A sweeper's dust filter stands in a box on the deck, under a lid that carries the fan. This part is one of the box's two longer walls. We build 300 machines a year, so 600 walls.

Measure from the filter's middle, at the deck's top face. The steel deck has an opening of 323 × 443 mm, through which the filter, 320 × 440 mm, is changed from below. The two shorter walls have their inner faces 443 mm apart. The lid's underside must lie 110 mm above the deck. At that height the two foam rings that seal the filter, one to the lid and one to the frame below it, are each squeezed from 12 to 8 mm. The lid has holes for M5 screws 178.5 mm out from the middle and 150 mm to each side.

The lid with its fan and shaker weighs about 5 kg and vibrates. Dusty air inside must not leak past the filter, and the lid comes off now and then.

Nothing may stand in the filter's way, so the wall's inner face is flush with the edge of the deck's opening. The wall is 443 mm long and closes the gap between the two shorter ones.

It is cut from 2 mm S235 by laser and folded once. Steel lets it be welded to the deck and to its neighbours, which closes the seams against dust, except at the top corners, where the folds of two walls part and leave a gap of up to 4.5 mm. These gaps and the bare joint under the lid lie outside the foam rings, which are what keeps dusty air from passing the filter. With four walls under it, a 5 kg lid hardly loads the sheet.

At 110 mm height the top turns outward into a flange, away from the filter. The flange ends 26 mm from the wall's middle and has two 6.4 mm holes, 16 mm out and 300 mm apart. They take pressed-in M5 nuts, because 2 mm of sheet would hold only two and a half turns of thread. The lid can then be unscrewed from above without holding anything underneath.

The part in CadQuery (millimetres):

```python
"""Long filter wall. The origin lies on the deck's top face, in the middle of the wall's length and thickness, 162.5 mm out from the filter's middle; x points away from the filter."""

import cadquery as cq

SIDES = (-1, 1)  # left, right
BEND = 1.25  # inside radius of a fold, in thicknesses
CLINCH = {4: (5.4, 7.9, 2), 5: (6.4, 8.7, 2), 6: (8.7, 11, 4)}  # self-clinching nuts: the sheet's hole, the body's diameter and height

DECK_T = 6
FILTER = (320, 440, 100)
SEAL_GAP = 8
BOX_T, BOX_H, BOX_HALF = 2, FILTER[2] + 2 * SEAL_GAP - DECK_T, (FILTER[0] / 2 + 2.5, FILTER[1] / 2 + 2.5)
LID_REACH = 16
LID_BOLTS = (150, 110)

length = 2 * BOX_HALF[1] - BOX_T
bolts = LID_BOLTS[0]

wall = (
    cq.Workplane("XZ")
    .polyline([
        (-BOX_T / 2, 0),
        (BOX_T / 2, 0),
        (BOX_T / 2, BOX_H - BOX_T),
        (LID_REACH + 10, BOX_H - BOX_T),
        (LID_REACH + 10, BOX_H),
        (-BOX_T / 2, BOX_H),
    ])
    .close()
    .extrude(length / 2, both=True)
)

# the fold, outside and inside
wall = wall.edges(cq.selectors.NearestToPointSelector((-BOX_T / 2, 0, BOX_H))).fillet((BEND + 1) * BOX_T)
wall = wall.edges(cq.selectors.NearestToPointSelector((BOX_T / 2, 0, BOX_H - BOX_T))).fillet(BEND * BOX_T)

wall = (
    wall.faces(">Z")
    .workplane(origin=(0, 0, BOX_H))
    .pushPoints([(LID_REACH, s * bolts) for s in SIDES])
    .hole(CLINCH[5][0], BOX_T)
)

result = wall
```
